A waffle iron's grip, 148 mm long, sits on a 10 mm round crossbar and must not slide along it, even if the hand pushes sideways with the 44 N of a hard lift. One stop is needed at each end of the grip, whose end faces are 19.5 mm across. Measured outward from the end face, the bar stays straight for 34 mm before it bends. The bar is in two halves, whose free ends meet inside the grip. The stop has to slide on from the free end of its half, and a repairer must be able to take it off with a hand tool. Fingers touch it, and it gets greasy and is wiped wet. Allow for 3,000 a year.

Round, small and wanted in thousands, this is a job for the lathe: stainless 303, which cuts freely and stands wet cloths.

The bore is 10.1 mm, so it slides along the 10 mm bar with little shake. The outside is 19 mm, just under the grip's end face, so no edge stands out under the fingers. After a 7 mm cylindrical land it tapers to 14 mm at the outer end. The whole length is 13 mm, well within the bar's straight part.

An M4 set screw holds it, in a radial hole 4 mm from the grip. The wall there is 4.45 mm thick, so a screw 4 mm long bears on the bar and still lies below the surface.

The model, in CadQuery:

```python
"""Ferrule."""

import cadquery as cq

FERRULE_D, FERRULE_TIP_D, FERRULE_L, FERRULE_LAND, FERRULE_BORE, GRUB_AT = 19, 14, 13, 7, 10.1, 4

ferrule = (
    cq.Workplane("XZ")
    .polyline([
        (FERRULE_BORE / 2, 0),
        (FERRULE_D / 2, 0),
        (FERRULE_D / 2, FERRULE_LAND),
        (FERRULE_TIP_D / 2, FERRULE_L),
        (FERRULE_BORE / 2, FERRULE_L),
    ])
    .close()
    .revolve(360, (0, 0, 0), (0, 1, 0))
)

# M4 for a set screw
grub_hole = cq.Workplane("YZ").center(0, GRUB_AT).circle(4 / 2).extrude(FERRULE_D)

result = ferrule.cut(grub_hole)
```
